Turned by a hinged handle, this screw closes and opens the sliding jaw of a drill press vise over 80 mm. Distances are from the pole of its tip.

- Jaw: a bore of 8.8 mm, 12 mm deep, with a half-spherical end, takes the thrust. A 4 mm peg, centred 6.25 mm back, reaches to 3.15 mm from the axis; the screw pulls the jaw back by it, but must not load it when clamping.
- Nut: Tr12 x 3, right hand, core 9.2 mm. It lies 92 to 110 mm back when closed and 12 to 30 mm when open. The screw enters it tip first.
- The nut's housing ends 112 mm back when closed.
- Handle: tang 4 mm thick with an R5 end, on a 3 mm rivet with countersunk heads, 5.2 mm across and 9.6 mm over both. It swings 114 degrees each way from the line of the screw.
- Load: 6 N m and 3 kN; at worst 10 N m and 5.2 kN.
- No thread rolling or heat treatment after threading.

Since nothing may be quenched after threading, the screw is turned from 42CrMo4 bar that comes at about 30 HRC. The thread is cut, then the piece is chrome plated.

The tip is 8.4 mm across, so it passes the nut's 9.2 mm core. Its dome matches the socket at R4.4, and a centre hole holds grease. A groove 5.5 mm wide starts 4 mm back. The peg has 0.25 mm of play on the pulling side and 1.25 mm on the other, so thrust stays on the dome even after some wear. The neck left is 5.8 mm; at 5.2 kN it carries 5,200 / 26.4 = 197 MPa.

The length of 129 mm keeps the 11 mm forked end just outside the housing when the jaws are shut. The fork's slot is 4.2 mm wide and 13 mm deep, with the rivet 5 mm from its end. Both rivet heads sink into the cheeks and keep them from spreading.

The model, in CadQuery:

```python
"""Lead screw. Origin at the pole of the domed tip; the screw lies along -Z, its hinge rivet along Y."""

import cadquery as cq
from math import radians, sqrt, tan

SOCKET_D = 8.8
LEAD_D, LEAD, LEAD_ANGLE, LEAD_ROOT, ROOT_W = 12, 3, 30, 8.5, 1.02  # cut with flat crests, not rolled
LEAD_L, THREAD_FROM, THREAD_L = 129, 18, 96
TIP_D, TIP_L = 8.4, 17
COLLAR_L = 4
GROOVE_W = 5.5
GROOVE_D = 5.8
GROOVE_R = 0.5
CENTRE_DEPTH = 2  # 60 degree centre hole, which holds the grease of the seat
FORK_D, FORK_L, FORK_GAP, FORK_DEPTH = 11, 16, 4.2, 13
CHAMFER = 0.8
RIVET_HEAD = 5.2
RIVET_SPAN = 9.6
RIVET_FROM_END = 5
RIVET_SINK = RIVET_HEAD + FORK_D - RIVET_SPAN
RIVET_HOLE = 3.1


def thread_groove(root, mouth):
    """One turn of a trapezoidal groove about Z, from its root diameter to just past the diameter of its mouth."""
    depth = (mouth - root) / 2 * 1.1
    flare = abs(depth) * tan(radians(LEAD_ANGLE / 2))
    corners = [(root / 2, -ROOT_W / 2), (root / 2 + depth, -ROOT_W / 2 - flare),
               (root / 2 + depth, ROOT_W / 2 + flare), (root / 2, ROOT_W / 2)]
    helices = [cq.Wire.makeHelix(LEAD, LEAD, r, cq.Vector(0, 0, z)).Edges()[0] for r, z in corners]
    sides = [cq.Face.makeRuledSurface(a, b) for a, b in zip(helices, helices[1:] + helices[:1])]
    ends = [
        cq.Face.makeFromWires(cq.Wire.makePolygon([cq.Vector(r, 0, z + rise) for r, z in corners], close=True))
        for rise in (0, LEAD)
    ]
    groove = cq.Solid.makeSolid(cq.Shell.makeShell(sides + ends))
    return cq.Workplane(obj=groove).rotate((0, 0, 0), (0, 0, 1), 45)


def lead_screw_outline():
    """Radius and z of the turned shape, from the rim of the domed tip to the forked end."""
    dome, tip, crest, fork = SOCKET_D / 2, TIP_D / 2, LEAD_D / 2, FORK_D / 2
    return [(tip, sqrt(dome**2 - tip**2) - dome), (tip, -TIP_L), (crest, -THREAD_FROM), (crest, FORK_L + 2 - LEAD_L),
            (fork, FORK_L - LEAD_L), (fork, CHAMFER - LEAD_L), (fork - CHAMFER, -LEAD_L)]


turn, outline = thread_groove(LEAD_ROOT, LEAD_D), lead_screw_outline()
screw = (
    cq.Workplane("XZ")
    .moveTo(0, 0)
    .threePointArc((SOCKET_D / 4, (sqrt(3) / 2 - 1) * SOCKET_D / 2), outline[0])
    .polyline([*outline[1:], (0, -LEAD_L)], includeCurrent=True)
    .close()
    .revolve(360, (0, 0, 0), (0, 1, 0))
)

# centre hole, and the groove for the set screw's dog
centre_hole = (
    cq.Workplane("XZ")
    .polyline([(0, -CENTRE_DEPTH), (CENTRE_DEPTH * sqrt(3) / 2, CENTRE_DEPTH / 2), (0, CENTRE_DEPTH / 2)])
    .close()
    .revolve(360, (0, 0, 0), (0, 1, 0))
)
groove_section = cq.Sketch().rect(TIP_D, GROOVE_W).vertices().fillet(GROOVE_R).reset()
groove = (
    cq.Workplane("XZ")
    .placeSketch(groove_section.moved(cq.Location((GROOVE_D / 2 + TIP_D / 2, -COLLAR_L - GROOVE_W / 2, 0))))
    .revolve(360, (0, 0, 0), (0, 1, 0))
)
screw = screw.cut(centre_hole).cut(groove)

# the last half turn of the thread runs out, and is drawn at full depth
for k in range(THREAD_L // LEAD + 1):
    screw = screw.cut(turn.translate((0, 0, -THREAD_FROM - k * LEAD)))

# fork, and the rivet's hole, countersunk on both sides
screw = screw.cut(cq.Workplane("XY", origin=(0, 0, -LEAD_L)).box(LEAD_D, FORK_GAP, 2 * FORK_DEPTH))
for plane, y in (("XZ", -FORK_D / 2), ("ZX", FORK_D / 2)):
    screw = (
        screw.copyWorkplane(cq.Workplane(plane, origin=(0, y, RIVET_FROM_END - LEAD_L)))
        .pushPoints([(0, 0)])
        .cskHole(RIVET_HOLE, RIVET_SINK, 90, depth=FORK_D / 2)
    )

result = screw
```
